- Closes the bottom of a vacuum cylinder and carries the lifter's beam below it. Datum: the cylinder's axis and the plate's underside.
- Above: a cylinder flange 220 mm across with eight M6 bolts on a 195 mm circle, the first at 22.5 degrees. Its spigot is 149.9 mm across and 3.7 mm long. Only the flange may seat, and the joint must be airtight. The piston, 118.6 mm across, comes down to 3 mm below the flange's seat.
- Below: four upright aluminium lugs, 8 mm thick, to be welded on at x = ±65 mm, with inner faces 50.8 mm apart. Each has a tenon 20 mm wide and 3 mm high.
- Also below: an air block centred at y = 50 mm, with a 10 mm port and four M5 screws on 56 x 32 mm.
- Load: 1,670 N down through the lugs, 430 N sideways, and up to 1 bar of outside air on the underside.
- Outdoor sites, damp and dust.
- 200 a year.

Two airtight joints and four welded lugs meet in this plate, so I turn it from a slice of 6061-T6 billet: it welds, and billet has no pores to leak.

It is 220 mm across, like the flange, and 18 mm thick. A 150 mm recess, 4 mm deep, centres the spigot and leaves 0.3 mm under it, so the flange seats alone. It runs right across the plate, which leaves 1 mm under the piston at its lowest. A step round the recess, 2.4 mm deep, holds a 3 mm O-ring.

The thickness also lets every thread stay blind. The M6 holes are tapped 13.5 mm deep from above and the M5 holes 9.2 mm from below, so no screw opens a leak. The only way through is the 10 mm air port.

Slots 3.3 mm deep place the lugs for welding and leave 10.7 mm of floor above them. The upper side keeps 1 mm of spare metal until the lugs are on. Finish-turning its face, recess and step, then drilling and tapping, come after welding, so that heat neither warps the seats nor moves the holes.

The model, in CadQuery:

```python
"""Base."""

from math import radians, tan
import cadquery as cq

PITCH = {3: 0.5, 4: 0.7, 5: 0.8, 6: 1, 8: 1.25, 10: 1.5, 12: 1.75}
MORTISE = (27, 8.2, 3.3)
BEAM_W = 50
SPACER_L = BEAM_W + 0.4  # as wide as the widest tube
BASE_D = 220
BASE_T = 18
BASE_PCD, BASE_BOLTS, BASE_TAP = 195, 8, 13.5
SPIGOT_D = 150
RECESS_H = 4
BASE_CORD = 3
LUG_X = 65
LUG_T = 8
LUG_GAP = SPACER_L + 0.4  # room for the powder coat; the beam bolts draw up the rest
PIPE_Y = 50
BLOCK_BORE = 10
BLOCK_SCREWS = (56, 32)
BLOCK_TAP = 9.2


def drilled(d, depth, angle=140):
    """Half the section of a blind hole that runs from the origin toward -z and ends in the drill's point."""
    return [(0, 0), (d / 2, 0), (d / 2, -depth), (0, -depth - d / 2 / tan(radians(angle / 2)))]


def tapped_holes(mouths, d, depth):
    """Blind metric threads, drilled 1.6 pitches deeper."""
    drill = d - PITCH[d]
    corners = drilled(drill, depth + 1.6 * PITCH[d])
    corners[1:2] = [(d / 2, 0), (d / 2, -depth), (drill / 2, -depth)]
    hole = cq.Workplane("XZ").polyline(corners).close().revolve(360, (0, 0, 0), (0, 1, 0)).val()
    return mouths.eachpoint(lambda loc: hole.moved(loc), True)


BASE_SEAL_R, BASE_SEAL_H = SPIGOT_D / 2 + 1.35 * BASE_CORD, 0.8 * BASE_CORD
BASE_PROFILE = [
    (0, 0), (BASE_D / 2 - 1, 0), (BASE_D / 2, 1), (BASE_D / 2, BASE_T - 0.5), (BASE_D / 2 - 0.5, BASE_T),
    (BASE_SEAL_R, BASE_T), (BASE_SEAL_R, BASE_T - BASE_SEAL_H),
    (SPIGOT_D / 2 + 0.3, BASE_T - BASE_SEAL_H), (SPIGOT_D / 2, BASE_T - BASE_SEAL_H - 0.3),
    (SPIGOT_D / 2, BASE_T - RECESS_H), (0, BASE_T - RECESS_H)]

base_holes = cq.Workplane("XY", origin=(0, 0, BASE_T)).polarArray(BASE_PCD / 2, 180 / BASE_BOLTS, 360, BASE_BOLTS)
block_holes = cq.Workplane(cq.Plane((0, PIPE_Y, 0), (1, 0, 0), (0, 0, -1))).rarray(*BLOCK_SCREWS, 2, 2)
bore = cq.Workplane("XY").center(0, PIPE_Y).circle(BLOCK_BORE / 2).extrude(BASE_T)
lug_slots = (
    cq.Workplane("XY")
    .rarray(2 * LUG_X, LUG_GAP + LUG_T, 2, 2)
    .slot2D(*MORTISE[:2])
    .extrude(MORTISE[2])
)

base = (
    cq.Workplane("XZ")
    .polyline(BASE_PROFILE)
    .close()
    .revolve(360, (0, 0, 0), (0, 1, 0))
    .cut(tapped_holes(base_holes, 6, BASE_TAP))
    .cut(tapped_holes(block_holes, 5, BLOCK_TAP))
    .cut(bore)
    .cut(lug_slots)
)

result = base
```
